A benchtop flow cytometer needs a front panel with an opening for its sample tube. y runs to the user's right from the centre, z up from the bench, in mm.

The case's sides are at y ±178.5 and its floor at z 18, with a 12.7 radius between. Screws enter 14.5 behind the panel's face: M5 through both sides at z 201, M4 from below at y -120 and -50. An earth stud stands between those, at y -85.

The storage bin's tongue, 100 wide and 2 thick, rests on the panel at y -96, z 243, with 13 N at most. A 16 mm power button sits at y -120, z 70. By hand, the 12 x 75 tube comes out forward at y 86, its bottom at z 29. A drip tray, y 23 to 129 and 8 high, lies on the floor close behind and lifts out the same way.

A magnet in the lid, 1 mm ahead of the panel, must work a reed switch behind it. The panel is wiped with ethanol and is too big for our tumbler. Make 600 a year.

The lid's magnet has to act through this panel. Aluminium lets its field pass, where steel would draw it aside. I use 2.28 mm sheet of 5052-H32, laser-cut, folded and powder-coated. The flat blank is brushed, which breaks its edges by 0.3 mm. A 12 mm spot round each press-in hole is masked from the powder on both faces, so that the earth stud and its tag sit on bare metal and the nuts grip the sheet itself.

The opening is 136 mm square, from y 18 to 154 and z 26 to 162. Its sill lies 3 mm under the lowered tube, and the 106 mm tray passes with room for fingers.

Flanges 26 mm deep carry press-in nuts for the screws from the sides and from below. The lower flange runs only from y -140 to -30. Under the opening it would lie beneath the tray and tilt it.

A notch 100.8 mm wide and 2 mm deep takes the bin's tongue, so the bin can't slide sideways. The lower corners follow the case's 12.7 mm bend, and the edges stand 0.3 mm clear of it.

CAD program (CadQuery, mm):

```python
"""Front panel."""

import cadquery as cq

FORE, AFT, RIGHT, LEFT, DOWN = (1, 0, 0), (-1, 0, 0), (0, 1, 0), (0, -1, 0), (0, 0, -1)
CLINCH = {3: (4.2, 6.3, 1.5), 4: (5.4, 7.9, 2), 5: (6.4, 8.7, 2), 6: (8.7, 11, 4)}  # hole, body, height
THICK, THIN = 3.04, 2.28
EDGE = 0.3  # the edges of outline, notch and mouth are broken on both faces
FRONT = 202
SIDE = 181.5
LOW = 15
FLOOR = LOW + THICK
INSIDE = SIDE - THICK
BILGE_R = 12.7
LIP = 26
SIDE_SCREW_X, SIDE_SCREW_Z = 187.5, 201
SILL_SCREWS = [(SIDE_SCREW_X, -120), (SIDE_SCREW_X, -50)]
BUTTON = (-120, 70)
SILL_EARTH = (SIDE_SCREW_X, -85)
BIN_Y = -96
BIN_Z = 243
BIN_T = 2
TONGUE_W = 100
MOUTH_W, MOUTH_LOW, MOUTH_TOP = 136, 26, 162  # a lowered tube passes 3 over the sill
AXIS_Y = 86


def rim(x, y, z, out, way):
    """The outer corner of a fold: the sheet ends toward out, its flange points that way."""
    along = cq.Vector(*out).cross(cq.Vector(*way))
    return cq.Plane(origin=(x, y, z), xDir=along, normal=way).location


def flange(panel, place, length, height, t=THIN):
    """A flange on a rim, with a relief at each end."""
    relief = (
        cq.Workplane("XY")
        .box(length + 2 * t, height + 2.5 * t, t + 2, centered=(True, False, False))
        .translate((0, -2.5 * t, -1))
    )
    fold = (
        cq.Workplane("YZ")
        .moveTo(-2.5 * t, 0)
        .lineTo(-2 * t, 0)
        .tangentArcPoint((0, 2 * t), relative=False)
        .lineTo(0, height)
        .lineTo(-t, height)
        .lineTo(-t, 2 * t)
        .tangentArcPoint((-2 * t, t), relative=False)
        .lineTo(-2.5 * t, t)
        .close()
        .extrude(length / 2, both=True)
    )
    return panel.cut(relief.val().moved(place)).union(fold.val().moved(place))


bottom, top = FLOOR + 0.3, BIN_Z + BIN_T

panel = (
    cq.Workplane("YZ")
    .center(0, (bottom + top) / 2)
    .rect(2 * (INSIDE - 0.3), top - bottom)
    .extrude(-THIN)
    .edges("|X")
    .edges("<Z")
    .fillet(BILGE_R)
)
notch = (
    cq.Workplane("YZ")
    .center(BIN_Y, top)
    .rect(TONGUE_W + 0.8, 2 * BIN_T)
    .extrude(-THIN)
)
# mouth of the sample bay
mouth = (
    cq.Workplane("YZ")
    .center(AXIS_Y, (MOUTH_LOW + MOUTH_TOP) / 2)
    .rect(MOUTH_W, MOUTH_TOP - MOUTH_LOW)
    .extrude(-THIN)
    .edges("|X")
    .fillet(12)
)
panel = panel.cut(notch).cut(mouth).faces("|X").edges().chamfer(EDGE)

panel = flange(panel, rim(0, -INSIDE, 135, LEFT, AFT), 170, LIP)
panel = flange(panel, rim(0, INSIDE, 135, RIGHT, AFT), 170, LIP)
panel = flange(panel, rim(0, -85, FLOOR, DOWN, AFT), 110, LIP)

button_hole = cq.Workplane("YZ").center(*BUTTON).circle(16.2 / 2).extrude(12, both=True)
side_holes = (
    cq.Workplane("XZ")
    .center(SIDE_SCREW_X - FRONT, SIDE_SCREW_Z)
    .circle(CLINCH[5][0] / 2)
    .extrude(SIDE, both=True)
)
sill_holes = (
    cq.Workplane("XY", origin=(0, 0, FLOOR))
    .pushPoints([(x - FRONT, y) for x, y in SILL_SCREWS])
    .circle(CLINCH[4][0] / 2)
    .extrude(12, both=True)
)
earth_hole = (
    cq.Workplane("XY", origin=(0, 0, FLOOR))
    .center(SILL_EARTH[0] - FRONT, SILL_EARTH[1])
    .circle(4 / 2)
    .extrude(12, both=True)
)

result = panel.cut(button_hole).cut(side_holes).cut(sill_holes).cut(earth_hole)
```
